An arm on a gym machine swings about a vertical pivot, and this part ends the swing both ways. It stands on a fixed steel deck and runs in a curved slot in the arm's lower plate.

From the deck's top face, upward: the arm's plate lies between 9 and 21 mm, and the next 100 mm are free. The slot is 14.6 mm wide, with rounded ends, on a radius of 54 mm about the pivot. The deck is 10 mm thick, with an M8 thread right through it on that radius.

A latch normally holds the arm, so this part only meets it when a user swings it by hand. Count on 100 N at the arm's tip, 1,178 mm from the pivot: 2.2 kN here. Two to a machine, 400 a year, in dry rooms.

A plain sleeve clamped by an M8 screw is enough: the screw pulls it onto the deck, and the sleeve gives the slot's end a smooth, thick surface to meet instead of a thread.

It is 14 mm in diameter, which leaves 0.3 mm on each side in the slot and matches the slot's round ends. The bore is 8.2 mm. At 19 mm long it bears on 10 of the plate's 12 mm and ends 2 mm below its top. An M8 x 30 screw then passes right through the deck's thread.

The 2.2 kN acts about 14 mm above the deck. That is 31 N m on a section modulus of 238 mm³, or 130 MPa, on top of the screw's clamping, which keeps the sleeve's foot from lifting. Free-cutting steel, turned from bar and zinc plated, carries that and is quick to make.

The model, in FreeCAD:

```python
"""Stop collar."""

import FreeCAD as App
import Part
from FreeCAD import Vector

STOP_D = 14
STOP_L = 19

outside = STOP_D
bore = 8.2
length = STOP_L

result = Part.makeCylinder(outside / 2, length).cut(Part.makeCylinder(bore / 2, length))
Part.show(result)
```
